An equipment box of 330 N rides on four upright posts and can be raised 130 mm. Each of two guides, on top of a square beam, carries two posts.

From the guide's middle: the posts are 20 mm, at x = ±50. They run in plain bushes, 23 mm outside and 20 mm long, and pass on down into the beam. The beam is 152 mm wide and has M6 threads at x = ±22. From one long side, M12 x 1.5 devices face the posts: one locking plunger on one guide, two position switches on the other.

The box's floor is 183 mm above the beam at its lowest. On a 20 degree slope, the raised box's side pull tips it with about 44 N m, shared by the four posts. Sand is about. Two guides a year.

A post is kept upright by the distance between its bushes. With one at each end of a 60 mm high block, their centres are 40 mm apart. A post's share of the tipping, 11 N m, then loads each bush with 11 / 0.04 = 275 N, which a plain bush bears easily. The 20 mm left between the bushes is just where the M12 thread enters, at mid-height, so the plunger meets the post and not a bush.

The block is 40 mm deep. That leaves 8.5 mm of wall beside the 23 mm bores, which is also the length of M12 thread. At 148 mm long it stays within the beam's width.

It is 6061-T6 flat bar, sawn and drilled in a jig, with no milling of the outline. The 23 mm bores are then reamed to H7, as a drilled hole comes out too wide to hold a pressed bush. The program draws them at 23 mm and notes the fit beside them. Two long M6 screws go down through the full height. Both bars have both side threads, so one part serves either end. That leaves one thread empty beside the plunger, and left open it would let sand in to the post between its bushes. It is closed with an M12 x 1.5 blanking plug, whose thread is at most 9 mm long, as the post stands 10 mm behind the bar's face.

CAD program (CadQuery, mm):

```python
"""Post bar. A thread in front of each post takes the plunger or a height switch; a blanking plug closes the one left over."""

import cadquery as cq

CLEAR = {3: 3.4, 4: 4.5, 5: 5.5, 6: 6.6, 8: 9, 10: 10.5}
POST_X = 50
POST_BAR, POST_BAR_SCREW, POST_BUSH = (148, 40, 60), 22, (23, 20.1, 20)
PLUNGER_THREAD = (12, 20)

bar = (
    cq.Workplane("XY")
    .box(*POST_BAR, centered=(True, True, False))
    .faces(">Z")
    .workplane()
    .pushPoints([(POST_X, 0), (-POST_X, 0)])
    .hole(POST_BUSH[0])  # reamed to H7 for the pressed bushes
    .pushPoints([(POST_BAR_SCREW, 0), (-POST_BAR_SCREW, 0)])
    .hole(CLEAR[6])
    .faces("<Y")
    .workplane(centerOption="CenterOfBoundBox")
    .pushPoints([(POST_X, 0), (-POST_X, 0)])
    .hole(PLUNGER_THREAD[0], POST_BAR[1] / 2)
)

result = bar
```
